- Short supports that carry a cable tray along the underside of a furnace.
- Datum: the support's centre, on top of the steel cross member to which it is welded.
- The tray is 150 wide, of zinc-coated steel 2 thick, and its underside must lie 85 up, level with other supports further on.
- The longest span between supports is 2.4 m. Tray and cables weigh about 14 kg per metre, so one support bears about 330 N.
- At one of the three places a turning hexagon shaft, 19 across flats, crosses at right angles to the tray. Its axis is 44 to one side of the datum and 50 up.
- The cross member is flat for at least 22 on the other side.
- All three should be alike; 60 a year.

Strength is no issue: 330 N on any small tube gives only a few N/mm2. What sizes the post is the shaft beside it.

The hexagon's corners reach 11 from its axis. A square tube of 40 leaves 44 - 20 - 11 = 13 to the shaft, while one of 60 would leave only 3. On the other side its half width of 20 stays within the 22 of flat seat. So the post is hollow section 40 x 40 x 4 in S235.

It is sawn square to 85, which sets the tray's height directly, without packing or slots. The 4 mm wall takes welds to the cross member below and to the thin tray above. The tray's zinc is first ground off at the joint, since its fumes are harmful and make the weld porous. There are no holes and no top plate; the tray bridges the tube's open end. Paint follows welding.

CAD program (build123d, mm):

```python
"""Tray post, drawn lying down: its foot on the cross member is at x = 0, and +x points up."""

from build123d import *

SILL = (80, 80, 6)
LEG = (60, 60, 4)
ARM = (40, 40, 4)
SILL_Z = 120
DECK = SILL_Z + SILL[1] / 2  # top of sills and cross members
FLAP_AXIS = (-1022, 275)
RUNNER_TOP = FLAP_AXIS[1] - LEG[1] / 2
TRAY_Z = RUNNER_TOP


def hollow_section(section, x):
    """A cold-formed hollow section along x."""
    width, height, wall = section
    with BuildSketch(Plane.YZ.offset(x[0])) as sketch:
        RectangleRounded(width, height, 2 * wall)
        RectangleRounded(width - 2 * wall, height - 2 * wall, wall, mode=Mode.SUBTRACT)
    extrude(sketch.sketch, amount=x[1] - x[0])


section = ARM
x = (0, TRAY_Z - DECK)

with BuildPart() as piece:
    hollow_section(section, x)

result = piece.part
```
